Steps and ladder feet can hook in the open angle under a pool cleaner's sloping tubes, so a springy bow has to close it. Measured from the mouth of the lower slot, the upper slot's mouth lies 300 mm ahead and 325 mm up. The lower slot runs level and is 30.4 mm deep, the upper one slopes at 45° through 21.2 mm of ribs. Both are 16.4 x 4.8 mm at their far ends, which are open for a catch. Three hollow balls turn on the bow, at 51 ahead and 12 down, 125 ahead and 8 down, and 185 ahead and 37 up. Each is 20 mm long, with a 23 mm spherical inside and 16.5 mm end holes, and is closed round the bow in halves. A soft disc lies 36 mm below the datum. Expect 40 N in any direction, chlorinated water and 30,000 a year.

It must flex at every bump and live in chlorine, which suits HDPE. The strap is 6.5 mm thick and nearly 16 mm wide, moulded in its bow so that it carries no bending stress at rest. Lifting in its own plane gives an estimated 6 MPa against about 25 MPa at yield, still to be tested. The thickness is set by a full 40 N sideways, which would kink the ends of a 4.4 mm strap, the thickest that suits slots 4.8 mm high. At the middle of the bow it acts 118 mm off the upper slot's axis and so twists with 4.7 N·m; the lower end takes an estimated 2.9 N·m of that, and the other 1.8 N·m would put a 4.4 mm upper end at some 25 MPa in shear against about 14 MPa at yield, so that it would hold only some 23 N that way. At 6.5 mm the shear is about 12 MPa, a narrow margin that a test must confirm. Between the second and third balls the same load bends the lower end with an estimated 4.1 N·m. With the twist that is about 30 MPa at 4.4 mm and 19 MPa at 6.5 mm. The price is a bow some 3.4 times as stiff in its own plane.

The strap doesn't enter the slots of the brief. The designers of the strap support and the junction head are therefore asked to make each slot 2.1 mm higher all the way through, which is 6.9 mm at the far end.

Each end has a stop, 8.5 mm thick to overlap the higher slot's mouth, and two prongs, split 11 mm deep, with 0.8 mm barbs that snap out behind the slot. Squeezed together, they let the strap out. The slit is 3.3 mm wide at its root, which leaves each prong 1.6 mm there, thin enough to bend.

The strap keeps its width through the balls, and its edges are rounded by 1.6 mm; with 1.2 mm its corners would stand 0.04 mm proud of the 16 mm collars and rub in the end holes. Each ball runs on two collars with 0.25 mm of play, shaped to its spherical inside, so it is held lengthwise as well. The moulding gate sits on a pad inside the third ball, where its mark is hidden.

CAD program (CadQuery, mm):

```python
"""Bumper strap. Y points ahead and Z up; the mouth of the lower slot lies at (0, 104, 58)."""

from math import cos, radians, sin, sqrt, tan
import cadquery as cq

DRAFT = 0.6
PLAY = 0.2
SLOPE = 45
AXIS_Z = 45
HEAD_AT = 524
FOOT_FRONT = 48
RIB_T = 2.4
HEAD_RIBS = (1.6, 11, 20.4)
BOX_L = 28
BOX_WALL = 2.4
SPOUT_END = 104
STRAP_W, STRAP_T, STRAP_Z, STRAP_V = 16, 6.5, 58, -46.5  # 40 N sideways sets the thickness; the slots must become 0.4 higher than this
STRAP_CORNERS = [(118, STRAP_Z), (190, 35), (262, 62), (325, 138), (370, 255)]
STRAP_KNEE, STRAP_RADII = 512, (45, 68, 82, 240, 1100, 25)
ROLLER_BACK = (37, 35, 56)  # from the second, third and fourth corner
ROLLER_D, ROLLER_L, ROLLER_WALL = 27, 20, 2
ROLLER_PLAY, JOURNAL_FROM = 0.25, 6  # the strap keeps its full width, and each ball runs on two collars
GATE_PAD_D, GATE_PAD_X = 3.4, 9.8
PRONG_L, PRONG_SLIT, BARB_H, BARB_L, STOP_T, STOP_L = 11, (3.3, 4.5), 0.8, 4, 8.5, 2.5  # the wide slit keeps the prongs thin enough to squeeze
AXIS = cq.Plane((0, 0, AXIS_Z), (-1, 0, 0), (0, cos(radians(SLOPE)), sin(radians(SLOPE))))


def on_axis(station, v=0):
    return AXIS.toWorldCoords((0, v, station))


SPOUT_FROM = BOX_L - BOX_WALL
SPOUT_TO = SPOUT_END - FOOT_FRONT


def side_point(point):
    return cq.Vector(0, *point)


STRAP_POINTS = [side_point((SPOUT_END, STRAP_Z)), *map(side_point, STRAP_CORNERS), on_axis(STRAP_KNEE, STRAP_V), on_axis(HEAD_AT, STRAP_V)]
ROLLER_PLACES = [cq.Plane(b - (b - a).normalized() * back, (1, 0, 0), b - a) for a, b, back in zip(STRAP_POINTS[1:], STRAP_POINTS[2:], ROLLER_BACK)]


def strap_tongue(length):
    """A stop and two barbed prongs, along +Z from the mouth of their slot."""
    half, root, mouth = STRAP_T / 2, PRONG_SLIT[0] / 2, PRONG_SLIT[1] / 2
    tip = length + BARB_L
    right = [(STOP_T / 2, 0), (half, 0), (half, length), (half + BARB_H, length), (half + BARB_H, length + 0.6), (half - 0.1, tip), (mouth, tip), (root, tip - PRONG_L)]
    side = [(half - 0.5, -STOP_L - 1), (STOP_T / 2, -STOP_L + 1), *right, *[(-y, z) for y, z in right[::-1]], (-STOP_T / 2, -STOP_L + 1), (0.5 - half, -STOP_L - 1)]
    return (
        cq.Workplane("YZ")
        .polyline(side).close()
        .extrude(STRAP_W / 2, taper=DRAFT)
        .mirror("YZ", union=True)
    )


def fillet_polyline(points, radii):
    """A wire through the points, with an arc at each inner corner."""
    edges, start = [], points[0]
    for a, b, c, radius in zip(points, points[1:], points[2:], radii):
        back, ahead = (a - b).normalized(), (c - b).normalized()
        angle = back.getAngle(ahead) / 2
        enter = b + back * (radius / tan(angle))
        leave = b + ahead * (radius / tan(angle))
        middle = b + (back + ahead).normalized() * (radius / sin(angle) - radius)
        edges += [cq.Edge.makeLine(start, enter), cq.Edge.makeThreePointArc(enter, middle, leave)]
        start = leave
    edges.append(cq.Edge.makeLine(start, points[-1]))
    return cq.Wire.assembleEdges(edges)


path_start = STRAP_POINTS[0] + cq.Vector(0, 1, 0)
path = fillet_polyline([path_start, *STRAP_POINTS[1:-1], on_axis(HEAD_AT - 1, STRAP_V)], STRAP_RADII)
half, thick = STRAP_W / 2 - 0.2, STRAP_T / 2
section = (
    cq.Sketch()
    .polygon([(half, thick - 0.3), (0, thick), (-half, thick - 0.3), (-half, 0.3 - thick), (0, -thick), (half, 0.3 - thick), (half, thick - 0.3)])
    .vertices("<X or >X")
    .fillet(1.6)  # keeps the corners within the collars
)
ball, journal = ROLLER_D / 2 - ROLLER_WALL - ROLLER_PLAY, STRAP_W / 2
collar = [(0, JOURNAL_FROM - 0.3), (sqrt(ball ** 2 - JOURNAL_FROM ** 2), JOURNAL_FROM), (journal, sqrt(ball ** 2 - journal ** 2)), (journal, ROLLER_L / 2 - 0.3), (0, ROLLER_L / 2)]
collars = [
    cq.Workplane("XZ").polyline([(r, way * z) for r, z in collar]).close().revolve(360, (0, 0, 0), (0, 1, 0))
    for way in (1, -1)
]

part = (
    cq.Workplane(cq.Plane(path_start, (1, 0, 0), (0, 1, 0)))
    .placeSketch(section)
    .sweep(path, transition="transformed")
)
part = part.union(cq.Workplane().newObject([c.val().moved(place.location) for place in ROLLER_PLACES for c in collars]))
# the third ball hides the gate
part = part.union(cq.Solid.makeCone(GATE_PAD_D / 2 + 0.2, GATE_PAD_D / 2, GATE_PAD_X, ROLLER_PLACES[-1].origin, cq.Vector(1, 0, 0)))

lower_slot = cq.Plane(STRAP_POINTS[0], (1, 0, 0), (0, -1, 0)).location
part = part.union(strap_tongue(SPOUT_TO - SPOUT_FROM + PLAY).val().moved(lower_slot))
head_slot = AXIS.location * cq.Location((0, STRAP_V, HEAD_AT + HEAD_RIBS[0] - RIB_T / 2))
part = part.union(strap_tongue(HEAD_RIBS[-1] - HEAD_RIBS[0] + RIB_T + PLAY).val().moved(head_slot))

result = part
```
